Two level crossbars pass over the tank of a spraying drone, tie its left and right legs together, and hold the tank below and the batteries above. Each needs seats for two saddles, bored for an 18 mm round, 105 mm either side of its middle, with an upright M4 screw through each; a hard landing loads each seat with 175 N, up or down. The legs' axes cross the bar's line 177.9 mm from the middle, the leg fittings leave the bar room to within 15 mm of those axes, and a level M3 bolt crosses it 30 mm from each. It gets wet with pesticide, and we make 600 a year.

Taken as resting freely on the legs, the bar bends with 175 N x 72.9 mm = 12.8 N m everywhere between the saddles. The upright screws must pass through it just there, at the top and bottom where the stress is highest, so those holes decide the wall.

An 18 x 1 mm tube keeps a section modulus of about 143 mm³ at a 4.5 mm hole, which gives 89 MPa. The hole's edge sees about three times that, still well below the yield of 7075-T6. A softer alloy would have little left.

The tube is sawn to 321.8 mm, ending 17 mm short of each leg's axis, and drilled in a jig, because the tank's screws and the legs' bolts must line up. The 3.4 mm holes for the leg fittings lie level, 13 mm from each end, away from the most stressed fibres. Anodising protects it from the spray.

The part in CadQuery (millimetres):

```python
"""Upper bar, drawn standing on one end: Z runs along it from that end, and Y is upright in the drone."""

import math
import cadquery as cq

CLEARANCE = {3: 3.4, 4: 4.5}  # screw holes, ISO 273 medium
BAR_D = 18
TUBE_WALL = 1
SKID_X = 313
SLEEVE_D = 34
SKID_Z = SLEEVE_D / 2
LEG_LEAN = 21
LEG_SIN, LEG_COS = math.sin(math.radians(LEG_LEAN)), math.cos(math.radians(LEG_LEAN))
BAR_Z = (152, 369)  # lower and upper crossbars
TEE_BOLT = 30
BAR_START = 17  # from a leg's axis to its crossbar's end
TEE_AT = [(z - SKID_Z) / LEG_COS for z in BAR_Z]
BAR_HALF = [SKID_X - at * LEG_SIN - BAR_START for at in TEE_AT]
SADDLE_X = (48, 105)  # on the lower and upper crossbars


def pierce(plane, d, spots=((0, 0),), reach=60):
    return cq.Workplane(plane).pushPoints(spots).circle(d / 2).extrude(reach, both=True)


def tube(d, wall, length, holes=(), hole=0):
    """A tube up Z from the origin, with cross holes along Y."""
    part = cq.Workplane("XY").circle(d / 2).circle(d / 2 - wall).extrude(length)
    if holes:
        part = part.cut(pierce("XZ", hole, [(0, z) for z in holes]))
    return part


def saddle_holes(n):
    return [BAR_HALF[n] + i * SADDLE_X[n] for i in (-1, 1)]


def tee_holes(n):
    return [TEE_BOLT - BAR_START, 2 * BAR_HALF[n] + BAR_START - TEE_BOLT]


n = 1

bar = tube(BAR_D, TUBE_WALL, 2 * BAR_HALF[n], saddle_holes(n), CLEARANCE[4])
bar = bar.cut(pierce("YZ", CLEARANCE[3], [(0, z) for z in tee_holes(n)]))

result = bar
```
